A belt-driven hollow shaft turns a robot's forearm. This part closes the rear of its housing, supports the shaft's rear bearing and holds a fixed cable tube on the axis.

- Datum: the housing's rear face, with a 138 mm locating bore 3 mm deep.
- Bearing: 60 × 78 × 10 mm, from the datum to 10 mm behind it. The inner ring turns at up to 1,850 rpm. The shaft ends flush with the bearing, and the gear that it drives holds it lengthwise.
- Housing threads: five M4 on a 150 mm circle at 0°, 60°, 120°, 240° and 300°. At 180° the belt leaves the housing; its edge runs 3 mm ahead of the datum.
- Cable tube: 34 mm outside. Its flange seats 18 mm behind the datum, with four M3 screws on a 48 mm circle.
- On the belt's side, a cover on the datum face is cut out round the part to a 161 mm circle.
- Belt pull is about 150 N at peak, besides its tension.
- The part must come off for belt changes while the bearing stays on the shaft.
- 400 a year, in a dusty welding shop.

Bearing seat, locating spigot and tube bore must share one axis, so I turn the part from 6061. The loads are small and aluminium keeps the elbow light.

The spigot is 137.96 mm and 2 mm long, which stays 1 mm clear of the belt. The 78 mm bearing bore is a sliding fit, so the cap leaves the bearing on its shaft. A shoulder faces only the outer ring; a 72 mm relief behind it keeps the metal off the turning inner ring. The shoulder sits 10.5 mm behind the datum and leaves the bearing 0.5 mm of end play. The gear already holds the shaft lengthwise, so with the shoulder at 10 mm a shaft that stands a few tenths of a millimetre too far back would jam its bearing against the cap.

The flange is 160 mm across and 4 mm thick, with five clearance holes. The place toward the belt has none, since the housing is open there. Over some 80 mm the 0.5 mm gap between flange and cover would let dust in to the belt, so a bead of silicone sealant closes it at assembly. Each belt change cuts the bead, and a new one is laid afterwards. Two M4 jacking threads at 90° and 270° push the cap off squarely.

The centre rises to 18 mm as a 92 mm boss. Its end wall is 7 mm thick, enough for the M3 threads, and its 34.4 mm bore lets the cable tube slide in. The cap is painted, with its seats masked.

CAD program (CadQuery, mm):

```python
"""J4 rear cap."""

import math
import cadquery as cq

PLAY = 0.04  # off the shaft of a pilot
CLEAR = {3: 3.4, 4: 4.5, 5: 5.5, 6: 6.6, 8: 9, 10: 11, 12: 13.5, 14: 15.5}


def polar(r, angle, about=(0, 0)):
    return about[0] + r * math.cos(math.radians(angle)), about[1] + r * math.sin(math.radians(angle))


THIN_BEARING = (60, 78, 10)  # 6812
REAR_CAP_PILOT, REAR_CAP_PCD, REAR_CAP_ANGLES = 138, 150, (0, 60, 120, 240, 300)
J4_TUBE_D = 34
REAR_CAP_T = 4
REAR_CAP_H = 18
BUSH_PCD = 48
BEARING_PLAY = 0.5  # behind the bearing, since the gear already holds its shaft lengthwise
REAR_CAP = [
    (THIN_BEARING[1] / 2, -2),
    (REAR_CAP_PILOT / 2 - PLAY / 2, -2),
    (REAR_CAP_PILOT / 2 - PLAY / 2, 0),
    (80, 0),
    (80, REAR_CAP_T),
    (46, REAR_CAP_T),
    (46, REAR_CAP_H),
    (J4_TUBE_D / 2 + 0.2, REAR_CAP_H),
    (J4_TUBE_D / 2 + 0.2, 11),
    (36, 11),
    (36, 10 + BEARING_PLAY),
    (THIN_BEARING[1] / 2, 10 + BEARING_PLAY),
]

piece = cq.Workplane("XZ").polyline(REAR_CAP).close().revolve(360, (0, 0), (0, 1))

# chamfers of the spigot and bearing seat, the flange, the boss and the bore
piece = piece.faces("<Z").edges().chamfer(0.5)
piece = piece.edges(cq.selectors.RadiusNthSelector(-1)).edges(">Z").chamfer(1)
piece = piece.faces(">Z").edges(cq.selectors.RadiusNthSelector(-1)).chamfer(2)
piece = piece.faces(">Z").edges(cq.selectors.RadiusNthSelector(0)).chamfer(0.5)

flange = cq.Workplane("XY", origin=(0, 0, REAR_CAP_T))
boss = cq.Workplane("XY", origin=(0, 0, REAR_CAP_H))

# screw holes
piece = (
    piece.copyWorkplane(flange)
    .pushPoints([polar(REAR_CAP_PCD / 2, a) for a in REAR_CAP_ANGLES])
    .hole(CLEAR[4], REAR_CAP_T)
)
# jacking holes, M4
piece = piece.copyWorkplane(flange).polarArray(REAR_CAP_PCD / 2, 90, 360, 2).hole(4, REAR_CAP_T)
# bush screws, M3
piece = piece.copyWorkplane(boss).polarArray(BUSH_PCD / 2, 45, 360, 4).hole(3, 7)

result = piece
```
